- Joins a vertical slide to a horizontal carriage behind it.
- Datum: the vertical slide's axis, at the carriage's middle height; x right, y up.
- Carriage, behind: M6 threads at x 12 and 124, y ±65; 5 mm dowels at x 68, y ±65.
- Vertical slide, in front: its flat base covers x ±57 from y -260 to 72. It is screwed on from the front with M6 at x ±21, y -120 and 4, and located by 6 mm dowels at x -21, y -100 and -16.
- A cable bracket is screwed on from the front with M5 at x 90, y 15 and 40.
- Loads: about 12 kg hung on it, accelerated sideways at 8 m/s²; 120 N upward, 145 mm ahead of its front face.
- 60 a year, indoors.

Two bolt patterns 68 mm out of line need one flat plate. 6061-T6, 9.53 mm thick, keeps the moving mass low and gives the M6 threads nine turns.

The upward push acts about 154 mm ahead of the carriage: 120 N x 0.154 m = 18.5 N m. Screw rows 130 mm apart carry that as 142 N a row, which is little for two M6.

The carriage's screws at x 12 lie under the slide's base, so all four are countersunk. The body is 195 x 152 mm. A tongue 114 mm wide runs down to y -134 to take the slide's lower screws, with a 6 mm radius where it leaves the body.

The outline is laser-cut. All holes are then drilled, reamed and tapped in one jig, so that both dowel pairs keep their relation.

The model, in CadQuery:

```python
"""Adapter plate. Joins the horizontal X carriage to the base of the vertical Z slide; origin on that slide's axis at the carriage's middle height, on the plate's back face, z toward the front."""

import cadquery as cq

BOTH = (-1, 1)
PLATE = 9.53
CLEAR = {3: 3.4, 4: 4.5, 5: 5.5, 6: 6.6, 8: 9}
DOWEL_FIT, DOWEL_SLIP = 0.02, 0.07  # dowel holes are reamed so much under on the pressed side, and over on the slip side
MODULE_W = 114
END_BLOCK = 12
CARRIAGE_W = 144
SHOULDER = 14
SHOULDER_Y = (CARRIAGE_W - SHOULDER) / 2
SHORT_BUMPER = 10
SEAT_HOLE_Y = 21
SEAT_DOWEL = 6

X_LENGTH = 140  # length of the X carriage
X_POSE = 400  # travel from the idle end, as drawn
Z_SEATS = (140, 264)  # where the base is screwed down
Z_DOWELS = [(Z_SEATS[0] + 20, SEAT_HOLE_Y), (Z_SEATS[-1] - 20, SEAT_HOLE_Y)]
BEAM_Z = 1365
X_IDLE_END, Z_IDLE_END = 560, 1105
X_CARRIAGE = X_IDLE_END - (END_BLOCK + SHORT_BUMPER + X_LENGTH / 2 + X_POSE)
X_CHAIN_END = 110

X_BRACKET_SCREWS = [(X_CHAIN_END - 20, BEAM_Z + z) for z in (15, 40)]


def shoulder_holes(length):
    return [(a * (length / 2 - 14), b * SHOULDER_Y) for a in BOTH for b in BOTH]


a, b, h, low = -MODULE_W / 2, X_CARRIAGE + X_LENGTH / 2, 76, -134

plate = (
    cq.Workplane("XY")
    .polyline([(a, low), (-a, low), (-a, -h), (b, -h), (b, h), (a, h)])
    .close()
    .extrude(PLATE)
    .edges("|Z and (<X or >X or <Y)")
    .fillet(4)
    .edges(cq.selectors.NearestToPointSelector((-a, -h, PLATE / 2)))
    .fillet(6)
)

plate = (
    plate.faces(">Z")
    .workplane(origin=(0, 0, 0))
    # Seats for ISO 10642 heads.
    .pushPoints([(X_CARRIAGE + x, y) for x, y in shoulder_holes(X_LENGTH)])
    .cskHole(CLEAR[6], 2 * 1.12 * 6, 90)
    .pushPoints([(X_CARRIAGE, s * SHOULDER_Y) for s in BOTH])
    .hole(5 + DOWEL_SLIP)
    .pushPoints([(s * SEAT_HOLE_Y, Z_IDLE_END + z - BEAM_Z) for s in BOTH for z in Z_SEATS])
    .hole(6)
    .pushPoints([(-y, Z_IDLE_END + z - BEAM_Z) for z, y in Z_DOWELS])
    .hole(SEAT_DOWEL - DOWEL_FIT)
    .pushPoints([(x, z - BEAM_Z) for x, z in X_BRACKET_SCREWS])
    .hole(5)
)

result = plate
```
